Each removable arm of a drone plugs into its body through this fitting, 480 a year. Datum: the mating face, on the joint's axis, x outward.

- Body side: a bore of 66 mm, 19.5 mm deep, and a flat face out to 82 mm. A ring nut with an M84 x 1.5 thread passes over the fitting; its lip, 77 mm in bore, pulls the fitting against that face. An M3 set screw in the nut, at x 1.3, bites into the fitting's rim, which must be knurled for it, and keeps the nut from backing off. An O-ring on the fitting, 64 x 1.5 mm, seals in a step at the bore's mouth, 68.4 mm across and 2 mm deep.
- Key pin, 5 mm, 19 mm below the axis and 15 mm to one side; which side depends on the arm.
- Connector 24 x 10 mm, 10 mm above the axis, with M3 screws 42 mm apart.
- Arm side: a carbon tube of 35 mm, 16.2 mm above the axis, and a fairing of 73 mm bore with six screw holes round it at x 25.5.
- Load: 82 N upward at x 442.5.
- Outdoors, in rain. Mass counts.

The arm's moment, 82 N × 0.4425 m = 36 N·m, must pass from an off-centre tube into a round joint. I turn the part from 6061 bar, with pilot and flange face cut in one chucking so that they are square to each other. The arm side is then milled.

The pilot is 65.94 mm, a sliding fit, 18.5 mm long with a tapered nose. The flange is 3 mm thick and 81.5 mm across, so the nut's thread passes over it and its lip still catches. A plain rim would give the nut's set screw no hold, so I have a straight knurl of 0.8 mm pitch, DIN 82 RAA 0.8, rolled all round it. That grows it to about 81.9 mm, still within the thread's 82.4 mm. The knurl is rolled before the flange's two faces are finished, so that no burr is left on them. The model has the rim as turned, at 81.5 mm; the knurl is a note on the drawing.

The tube is bonded 28.5 mm deep in a 39 mm boss. The moment presses on the bond with about 6 × 34,900 / (35 × 28.5²) = 7.4 MPa. The part is anodised, and glass beads in the epoxy keep the carbon off it, or the joint would corrode in rain. Round the boss, the metal is milled away to a 1.5 mm rim, with a keel below the boss and thicker pads for the four screws that miss it.

Two key holes let one part serve both hands of arm. On each arm the unused hole is closed with a 5 mm blind rivet, its head on the mating side; left open, it would let an arm of the wrong hand be fitted.

The model, in FreeCAD:

```python
"""Arm spigot. z points outward and -x up; the mating face is z = 0.5, so the brief's x is z - 0.5."""

import math
import FreeCAD as App
import Part
from FreeCAD import Vector

SIDES = (-1, 1)
EDGE = 0.4
LEAD_IN = 0.8
SKIN = 1.5
ROOT_D, ROOT_SCREW_X, ROOT_SCREWS = 76, 26, 6
LIP_X = 3.5
FACE_X = 0.5
FLANGE_D = 81.5  # as turned; a straight knurl, DIN 82 RAA 0.8, grows the rim to about 81.9 and holds the nut's set screw
GLUE_GAP = 0.5  # takes up the scatter of the moulded wall; bonded in a jig, screws tightened once cured
SLEEVE_D, SLEEVE_X, SLEEVE_BORE = ROOT_D - 2 * (SKIN + GLUE_GAP), 32, 63
PILOT_D, PILOT_PLAY, PILOT_X, PILOT_BORE = 66, 0.06, -18, 62
SPIGOT_RIM, SPIGOT_BOSS, SPIGOT_KEEL, SPIGOT_PAD_R, SPIGOT_CORNER = 1.5, 39, 3, 6, 3.3
KEY_Y = 15
KEY_Z = -19
KEY_D = 5
KEY_PLAY = 0.1
PLUG_Z = 10
PLUG_W = 24
PLUG_H = 10
PLUG_SCREW_Y = 21
PLUG_FLOAT = 0.5
SPAR_D = 35
SPAR_Z = 16.2
BOND = 0.1
Z = Vector(0, 0, 1)


def polar(r, angle, z=0):
    return Vector(r * math.cos(math.radians(angle)), r * math.sin(math.radians(angle)), z)


def profile(points):
    """A face in the XZ plane."""
    corners = [Vector(x, 0, z) for x, z in points]
    return Part.Face(Part.makePolygon(corners + corners[:1]))


def arc(centre, start, end):
    """The shorter arc about centre from start to end."""
    middle = centre + (start + end - centre * 2).normalize() * (start - centre).Length
    return Part.Arc(start, middle, end).toShape()


SPAR_AT, PLUG_AT = Vector(-SPAR_Z, 0, 0), Vector(-PLUG_Z, 0, 0)  # -x is up
KEY_HOLES = [(-KEY_Z, s * KEY_Y) for s in (1, -1)]
PLUG_SCREWS = [(-PLUG_Z, s * PLUG_SCREW_Y) for s in SIDES]


def across_arm(size, at):
    """A slot that lies level across the spigot."""
    length, width = size
    r, y = width / 2, (length - width) / 2
    a, b, c, d = [at + Vector(*p) for p in ((r, -y, 0), (r, y, 0), (-r, y, 0), (-r, -y, 0))]
    return Part.Face(Part.Wire([
        Part.LineSegment(a, b).toShape(),
        Part.Arc(b, at + Vector(0, y + r, 0), c).toShape(),
        Part.LineSegment(c, d).toShape(),
        Part.Arc(d, at + Vector(0, -y - r, 0), a).toShape(),
    ]))


PLUG_WINDOW = (PLUG_W + 2 * PLUG_FLOAT, PLUG_H + 2 * PLUG_FLOAT)


def spigot_pocket():
    """One of the two rooms between the sleeve's rim and the boss that holds the spar, with a keel under the boss and a pad under each of the screws that miss the boss."""
    rim = SLEEVE_D / 2 - SPIGOT_RIM
    boss = SPIGOT_BOSS / 2
    keel = SPIGOT_KEEL / 2
    pad_at = SLEEVE_BORE / 2 + SPIGOT_PAD_R
    inner = rim - SPIGOT_CORNER  # the corners along the rim have their centres on this radius
    level = keel + SPIGOT_CORNER

    def swing(distance, r):
        """Angle from a round wall's centre to the centre of the corner between it and the rim."""
        reach = r + SPIGOT_CORNER
        return math.degrees(math.acos((inner**2 + distance**2 - reach**2) / (2 * inner * distance)))

    pad = swing(pad_at, SPIGOT_PAD_R)
    corners = [
        Vector(math.sqrt(inner**2 - level**2), level, 0),
        polar(inner, 30 - pad),
        polar(inner, 30 + pad),
        polar(inner, 90 - pad),
        polar(inner, 90 + pad),
        polar(inner, 180 - swing(SPAR_Z, boss)),
        Vector(-SPAR_Z + math.sqrt((boss + SPIGOT_CORNER)**2 - level**2), level, 0),
    ]
    # the round walls between one corner and the next
    walls = [
        (Vector(0, 0, 0), rim),
        (polar(pad_at, 30), SPIGOT_PAD_R),
        (Vector(0, 0, 0), rim),
        (polar(pad_at, 90), SPIGOT_PAD_R),
        (Vector(0, 0, 0), rim),
        (SPAR_AT, boss),
    ]
    first = Vector(corners[0].x, keel, 0)
    last = Vector(corners[-1].x, keel, 0)
    edges = []
    start = first
    for corner, following, (centre, r) in zip(corners, corners[1:], walls):
        a = centre + (corner - centre).normalize() * r
        b = centre + (following - centre).normalize() * r
        edges += [arc(corner, start, a), arc(centre, a, b)]
        start = b
    edges += [arc(corners[-1], start, last), Part.LineSegment(last, first).toShape()]
    return Part.Face(Part.Wire(edges))


pilot = (PILOT_D - PILOT_PLAY) / 2
spigot = profile([
    (PILOT_BORE / 2, PILOT_X), (pilot - LEAD_IN / 2, PILOT_X), (pilot, PILOT_X + 2 * LEAD_IN), (pilot, FACE_X), (FLANGE_D / 2, FACE_X), (FLANGE_D / 2, LIP_X),
    (SLEEVE_D / 2, LIP_X), (SLEEVE_D / 2, SLEEVE_X - EDGE), (SLEEVE_D / 2 - EDGE, SLEEVE_X), (0, SLEEVE_X), (0, FACE_X), (PILOT_BORE / 2, FACE_X),
]).revolve(Vector(0, 0, 0), Z, 360)

room = spigot_pocket().extrude(Z * SLEEVE_X)
for pocket in (room, room.mirror(Vector(0, 0, 0), Vector(0, 1, 0))):
    spigot = spigot.cut(pocket.translated(Z * LIP_X))

spar_r = SPAR_D / 2 + BOND
spigot = spigot.cut(Part.makeCylinder(spar_r, SLEEVE_X, SPAR_AT + Z * LIP_X))
spigot = spigot.cut(Part.makeCone(spar_r, spar_r + EDGE, EDGE, SPAR_AT + Z * (SLEEVE_X - EDGE)))

for k in range(ROOT_SCREWS):
    angle = 30 + 360 * k / ROOT_SCREWS
    spigot = spigot.cut(Part.makeCylinder(4 / 2, 16, polar(SLEEVE_D / 2 - 16 / 2, angle, ROOT_SCREW_X), polar(1, angle)))

spigot = spigot.cut(across_arm(PLUG_WINDOW, PLUG_AT).extrude(Z * (LIP_X - FACE_X)).translated(Z * FACE_X))
for places, d in ((KEY_HOLES, KEY_D + KEY_PLAY), (PLUG_SCREWS, 3)):
    for x, y in places:
        spigot = spigot.cut(Part.makeCylinder(d / 2, LIP_X - FACE_X, Vector(x, y, FACE_X)))
for x, y in KEY_HOLES:
    spigot = spigot.cut(Part.makeCone((KEY_D + KEY_PLAY) / 2 + LEAD_IN, (KEY_D + KEY_PLAY) / 2, LEAD_IN, Vector(x, y, FACE_X)))

result = spigot.removeSplitter()
Part.show(result)
```
